On an indoor truck, a plastic hood and a steel door meet the fixed side walls at open seams. Between their screws the free edges can be pushed in. This part backs them up.

- The fixed wall is 4.76 mm steel plate. The stop sits against its inner face.
- The cover's inner face lies 0.8 mm (hood) or 1.7 mm (door) outside that plane.
- The seam gap is about 2 mm. The door's seam is upright; the hood's leans 7°.
- A knee or hand pushes the cover's edge in with 200 N at one stop.
- The stop must not show from outside or catch the cover as it goes on.
- Six per truck, 360 a year; one design for all places.

I use one small flat plate for all six places, cut from 3 mm S235 and welded to the back of the fixed wall.

It is 50 mm across the seam and 40 mm along it. About half laps the wall for the weld, and the other half reaches behind the cover. The lean of the hood's seam shifts this split by only 2.5 mm at the plate's ends, so a plain rectangle serves there too.

With 200 N at the far edge, 25 mm from the wall, the plate sees 200 x 25 / (40 x 3.04² / 6) = 81 MPa, well under the 235 MPa yield. The cover touches only after it has given 0.8 or 1.7 mm, so the stop does not hold it off its seat. The corners are rounded to 5 mm.

The model, in CadQuery:

```python
"""Cover stop."""

import cadquery as cq

T3 = 3.04


def make_cover_stop():
    """Welded behind a seam: the free edge of the hood or the door bears on it."""
    return cq.Workplane("XY").rect(50, 40).extrude(T3).edges("|Z").fillet(5)


result = make_cover_stop()
```
